A track idler on a classroom robot has a hard drum and, beside it, a hard disc that needs a soft tread. Please design the tread.

The disc's rim is 43 mm across and 9 mm wide. Round its middle runs a bead 0.6 mm high, 2.6 wide at the foot and 0.8 at the crest. The rim's back edge has a 0.5 mm chamfer.

Once fitted, the tread must run level with the drum, which is 47.6 mm across, so that the links lie flat on both. Track guide horns pass 1.1 mm from its inner side.

The idler carries up to 12 N at about 200 rpm. The tread goes on by hand, without adhesive, and must neither creep nor come off. Volume: 8,000 a year.

Without adhesive, the tyre has to hold itself on by stretch and shape. A moulded TPE ring does both and strips off its core without slides.

Its bore is moulded 1.5% under the rim, 42.4 mm against 43, so it grips all round. A groove matching the bead keeps it from walking sideways. Going on, it must pass the bead's crest at 44.2 mm, a stretch of 4.4%, which TPE takes easily. Chamfers of 0.5 mm at both ends of the bore start it, so it fits either way round.

Stretching thins the ring, so the outside can't simply be moulded to the drum's size less 1.5%. Keeping the section's area constant gives a free radius of 23.51 mm, which grows to 23.8 on the rim, level with the drum.

The tyre is 9 mm wide, like the rim, and its outer edges are rounded to 0.8 mm.

The model, in build123d:

```python
"""Idler tyre. As moulded, before it is stretched on."""

import math
from build123d import *

IDLER_R = 23.8
TYRE_FROM = 67.5
TYRE_TO = 76.5
DISC_R = 21.5
TYRE_STRETCH = 0.015
BEAD_H, BEAD_LAND, BEAD_W, TYRE_LEAD_IN = 0.6, 0.8, 2.6, 0.5  # a bead round the rim keeps the tyre on
TYRE_MID, TYRE_BORE_R = (TYRE_FROM - TYRE_TO) / 2, DISC_R * (1 - TYRE_STRETCH)
TYRE_FREE_R = math.sqrt(IDLER_R ** 2 - DISC_R ** 2 + TYRE_BORE_R ** 2)  # stretched onto the rim, it grows to the drum's radius


def turned(profile, mode=Mode.ADD):
    """Revolves a closed (r, z) profile about Z, in the part that is being built. A third number rounds its corner."""
    with BuildSketch(Plane.XZ) as section:
        with BuildLine():
            Polyline(*[corner[:2] for corner in profile], close=True)
        make_face()
        for r, z, radius in (corner for corner in profile if len(corner) > 2):
            fillet(section.vertices().sort_by_distance((r, z, 0))[0], radius)
    revolve(section.sketch, Axis.Z, mode=mode)


def bead(r):
    """The rim's bead, or the tyre's groove for it, as (r, z) from the face backward."""
    return [(r, TYRE_MID + BEAD_W / 2), (r + BEAD_H, TYRE_MID + BEAD_LAND / 2), (r + BEAD_H, TYRE_MID - BEAD_LAND / 2), (r, TYRE_MID - BEAD_W / 2)]


back, mouth = TYRE_FROM - TYRE_TO, TYRE_BORE_R + TYRE_LEAD_IN
with BuildPart() as tyre:
    turned([(TYRE_FREE_R, back, 0.8), (TYRE_FREE_R, 0, 0.8), (mouth, 0), (TYRE_BORE_R, -TYRE_LEAD_IN), *bead(TYRE_BORE_R), (TYRE_BORE_R, back + TYRE_LEAD_IN), (mouth, back)])

result = tyre.part
```
